- Loose sensor leads lie beside an open spur pair in a small robot. This part keeps them out of the teeth.
- Datum: the robot's hinge axis, and the plane of the two mounting bosses.
- Bosses: 4 mm across, 13.6 mm to each side, 34.2 up, with 1.25 mm pilot holes.
- Large gear: 26 mm over the teeth, centre 24.5 up.
- Small gear: 11 mm over the teeth, centre 7 up.
- Both gears start at the boss plane and are 3 mm wide; their 8 mm hubs run on for another 4 mm.
- The housing's wall passes over the large gear at 38 up.
- The faster gear turns at about 65 rpm under load. The guard carries only the push of the leads.
- Yearly need: 50.

The leads press with next to nothing, so thin walls will do and the shape can follow the gears. PA12 sintered in powder makes this cup in one piece, open side up, without tooling.

Two round cups merge into one, each 0.7 mm larger in radius than its gear, with 1 mm walls. The roof starts 3.7 mm above the bosses, which leaves the same 0.7 mm over the gear faces. Holes of 9.4 mm let the hubs through, so the guard needn't be as tall as they are.

At the top there is no room for a wall: the large gear reaches 37.5 mm and the housing is at 38. I cut the guard off at 37.5 mm and let the housing close that side. Two ears, 1.2 mm thick, take small screws into the bosses.

CAD program (FreeCAD, mm):

```python
"""Gear guard. Keeps the sensor leads out of the spur pair; z = 0 lies on the housing's bosses, x = y = 0 on the hinge axis, and y points up."""

import FreeCAD as App
import Part
from FreeCAD import Vector

HALF = 40  # hinge axis to the housing's outer face
RIB = 1.2  # thickness of the ears
SMALL_CLEAR = 1.9
SMALL_BOSS = 4
RING_M = 1
RING_TEETH = 64
PINION_TEETH = 15
SPUR_M = 0.5
WHEEL_TEETH = 50
MOTOR_TEETH = 20
SPUR_W = 3
HUB_D = 8
COUNTER_Z = RING_M * (RING_TEETH - PINION_TEETH) / 2
MOTOR_Z = COUNTER_Z - SPUR_M * (WHEEL_TEETH + MOTOR_TEETH) / 2
GUARD_GAP, GUARD_T, GUARD_SCREW = 0.7, 1, (13.6, 34.2)
Z = Vector(0, 0, 1)
SIDES = (-1, 1)


def about(middle, width):
    return middle - width / 2, middle + width / 2


def block(xs, ys, zs):
    """A box between three pairs of limits."""
    size = [abs(b - a) for a, b in (xs, ys, zs)]
    return Part.makeBox(*size, Vector(min(xs), min(ys), min(zs)))


def rod(at, way, d, length):
    """A boss or a hole from a point along a direction."""
    return Part.makeCylinder(d / 2, length, Vector(*at), way)


def slot(x, y, d):
    """A face with round ends centred on (-x, y) and (x, y)."""
    r = d / 2
    a, b = Vector(-x, y - r, 0), Vector(x, y - r, 0)
    c, e = Vector(x, y + r, 0), Vector(-x, y + r, 0)
    edges = [
        Part.LineSegment(a, b).toShape(),
        Part.Arc(b, Vector(x + r, y, 0), c).toShape(),
        Part.LineSegment(c, e).toShape(),
        Part.Arc(e, Vector(-x - r, y, 0), a).toShape(),
    ]
    return Part.Face(Part.Wire(edges))


def tip_d(module, teeth, shift=0):
    return module * (teeth + 2 + 2 * shift)


gears = [((0, COUNTER_Z), tip_d(SPUR_M, WHEEL_TEETH) / 2 + GUARD_GAP), ((0, MOTOR_Z), tip_d(SPUR_M, MOTOR_TEETH) / 2 + GUARD_GAP)]
ears, deep = [(end * GUARD_SCREW[0], GUARD_SCREW[1]) for end in SIDES], SPUR_W + GUARD_GAP

guard = slot(*GUARD_SCREW, SMALL_BOSS).extrude(Z * RIB)
for at, radius in gears:
    guard = guard.fuse(rod((*at, 0), Z, 2 * (radius + GUARD_T), deep + GUARD_T))
guard = guard.removeSplitter()
for at, radius in gears:
    guard = guard.cut(rod((*at, 0), Z, 2 * radius, deep))
    guard = guard.cut(rod((*at, deep), Z, HUB_D + 2 * GUARD_GAP, GUARD_T))
for at in ears:
    guard = guard.cut(rod((*at, 0), Z, SMALL_CLEAR, RIB))
guard = guard.cut(block(about(0, HALF), (COUNTER_Z + gears[0][1] - GUARD_GAP, HALF), (0, deep + GUARD_T)))  # the housing's wall takes over here

result = guard.removeSplitter()
Part.show(result)
```
